- Hinges a tilting deck to its lift, one block at each side.
- Datum: the hinge axis. The deck plate's flat underside is 15 above it, with two M6 threads 18 ahead of and 18 behind the axis.
- The hinge pin is a 10 mm shoulder, 20 long between a steel cheek and the pin's head.
- On it runs a bought flanged bush: 12 outside for an H7 bore, 16 long, with a flange 18 across and 1 thick that faces the cheek.
- Side play against the cheek is set at assembly to 0.1.
- Motion: 3.5° each cycle.
- Worst load: 3200 N a block, from the lift cylinder's full downward pull of 630 N if something jams under the deck's front, 200 ahead of the axis. The deck then levers on the cheeks' tails, 22 behind the axis: 630 x (200 + 22) / 22 / 2.
- 80 a year, indoors.

The pin leaves 20 mm between cheek and head. The bush's flange takes 1 and the play 0.1, so an 18 mm wide block leaves 0.9 at the head and supports the whole 16 mm of the bush. At 3200 N the bush bears 3200 / (10 x 16) = 20 MPa. That is too much to trust to plain nylon, so the bush must be of a filled bearing grade rated for 35 MPa or more at rest, as the common ones are.

The block is a piece of 6061 flat bar, 52 x 30 x 18 mm. Its height puts the axis in the middle, 15 below the deck, with 9 mm of metal above and below the bore. In a jam the lower 9 mm, taken alone as a beam between the screws, sees 3200 x 36 / 4 / (18 x 9² / 6) = 119 MPa, about half the yield strength of 6061-T6. The bore is reamed 12 H7 and has a 0.5 mm chamfer where the bush is pressed in.

Two 6.6 mm holes run straight through the height at ±18, and nearly 9 mm of metal stays between each and the bore. They give the M6 screws 0.3 mm to each side, so the fitter can slide the block to its 0.1 mm before tightening. It is anodised with the bore masked.

The part in FreeCAD (millimetres):

```python
"""Pivot block, drawn on its side about the hinge axis: z runs along the axis toward the cheek, y along the height."""

import FreeCAD as App
import Part
from FreeCAD import Vector

LEAD_IN = 0.5
CLEAR = {4: 4.5, 5: 5.5, 6: 6.6, 8: 9, 10: 11, 12: 13, 16: 17}
BLOCK_L, BLOCK_W, BLOCK_H, BLOCK_SCREWS, BLOCK_BORE = 52, 18, 30, 36, 12
Y, Z = Vector(0, 1, 0), Vector(0, 0, 1)


def rims(piece, d):
    """The edges of the holes of diameter d."""
    return [e for e in piece.Edges if isinstance(e.Curve, Part.Circle) and abs(2 * e.Curve.Radius - d) < 0.01]


block = Part.makeBox(BLOCK_L, BLOCK_H, BLOCK_W, Vector(-BLOCK_L / 2, -BLOCK_H / 2, -BLOCK_W / 2))
block = block.cut(Part.makeCylinder(BLOCK_BORE / 2, BLOCK_W + 2, Vector(0, 0, -BLOCK_W / 2 - 1), Z))  # H7
top_rim = max(rims(block, BLOCK_BORE), key=lambda e: e.CenterOfMass.z)
block = block.makeChamfer(LEAD_IN, [top_rim])
for s in (-1, 1):
    start = Vector(s * BLOCK_SCREWS / 2, -BLOCK_H / 2 - 1, 0)
    block = block.cut(Part.makeCylinder(CLEAR[6] / 2, BLOCK_H + 2, start, Y))

result = block
Part.show(result)
```
